Eighty a year are needed of the stiff outer half of an air chamber that presses on a fingertip through a haptic glove. It closes onto a soft membrane, 0.6 mm thick, that lies on cloth of 8.6 mm radius, so its own seat is a cylinder of 9.2 mm radius along the finger. The air, at 30 kPa at most, must bulge the membrane and not this half, and press about 60 mm² of skin with at least 1 N. A silicone line 1.5 mm in diameter brings the air from the back of the finger, round its side. Fingertips knock against each other and against tables.

At 20 kPa, 60 mm² of skin takes 1.2 N, so the pressure is ample and the chamber can be shallow. I press the pad in Shore 70A silicone in a two-part mould, with a loose pin for the nozzle.

Without the nozzle it is 21 by 13.6 mm and stands 1.8 mm over its seat. A rim 1.5 mm wide bonds to the membrane all round and leaves a room of 18 by 10.6 mm, 1.1 mm high, under a 0.7 mm roof. The outer edge is rounded by 1.4 mm so that it doesn't catch.

The nozzle leaves along the curve of the finger, so the line can wrap round to the back without a kink. Its bore is 1.4 mm, tight on the line, and 5 mm deep for the bond. Behind it a slot only 1 mm wide stops the line and lets the air down into the room.

The part in CadQuery (millimetres):

```python
"""Dark pad."""

import math
import cadquery as cq

CLOTH = 0.4
TIP_R = 9
PORT_D = 1.4
PORT_DEEP = 5
MEMBRANE_T, PAD_WALL, PAD_RIM = 0.6, 0.7, 1.5  # a Shore 50A membrane bulges 1.4 to 2 at 30 kPa, and balloons at 60 or more
FINGERTIP_R = TIP_R - CLOTH  # radius of the cloth that it lies on
LENGTH, WIDTH, HEIGHT, CORNER = 21, 13.6, 1.8, 5
SLOT_L, SLOT_W, NOZZLE_LEAN = 1.2, 1, 1  # the last: how far outside the slot the nozzle touches the round of the pad
PAD_NOZZLE_R, PAD_NOZZLE_Z = 1.5, 1.3  # the last: its axis over the membrane


def round_under(high):
    """All that lies below a height above the cloth."""
    return (
        cq.Workplane("YZ", origin=(-LENGTH, 0, -FINGERTIP_R))
        .circle(FINGERTIP_R + high)
        .extrude(2 * LENGTH)
    )


def pad_layer(high, inset=0):
    """A pad's outline up to a height above the cloth; the origin is on the cloth, under the pad's middle."""
    return (
        cq.Workplane("XY")
        .box(LENGTH - 2 * inset, WIDTH - 2 * inset, 2 * FINGERTIP_R)
        .edges("|Z")
        .fillet(CORNER - inset)
        .intersect(round_under(high))
    )


def pad_port():
    """The bottom of the nozzle's socket, on its axis; z points out along the line, and y away from the cloth."""
    floor = FINGERTIP_R + MEMBRANE_T
    angle = math.degrees(math.asin((WIDTH / 2 - PAD_RIM) / floor) + math.asin(NOZZLE_LEAN / floor))
    return cq.Location((0, 0, -FINGERTIP_R), (1, 0, 0), angle) * cq.Location(
        (0, NOZZLE_LEAN, floor + PAD_NOZZLE_Z), (1, 0, 0), 90
    )


def pad_nozzle():
    """Its rounded inner end stands a full wall past the slot."""
    wall = PAD_NOZZLE_R - SLOT_W / 2
    boss = (
        cq.Workplane("XY", origin=(0, 0, -(SLOT_L + wall)))
        .circle(PAD_NOZZLE_R)
        .extrude(PORT_DEEP + SLOT_L + wall)
        .faces("<Z")
        .edges()
        .fillet(wall)
    )
    return cq.Workplane(obj=boss.val().moved(pad_port()))


def pad_slot():
    return (
        cq.Workplane(cq.Plane(pad_port()))
        .center(0, -PAD_NOZZLE_R)
        .slot2D(2 * PAD_NOZZLE_R + SLOT_W, SLOT_W, 90)
        .extrude(-SLOT_L)
    )


def pad_socket():
    return cq.Workplane(cq.Plane(pad_port())).circle(PORT_D / 2).extrude(PORT_DEEP)


def pad_outside():
    plate = pad_layer(MEMBRANE_T + HEIGHT)
    return plate.faces(">Z").edges().fillet(HEIGHT - 0.4).union(pad_nozzle())


def pad_air():
    return pad_layer(MEMBRANE_T + HEIGHT - PAD_WALL, PAD_RIM).union(pad_slot())


def make_pad():
    """The stiff side of a pad: a smooth cushion."""
    return pad_outside().cut(pad_air()).cut(pad_socket()).cut(round_under(MEMBRANE_T))


result = make_pad()
```
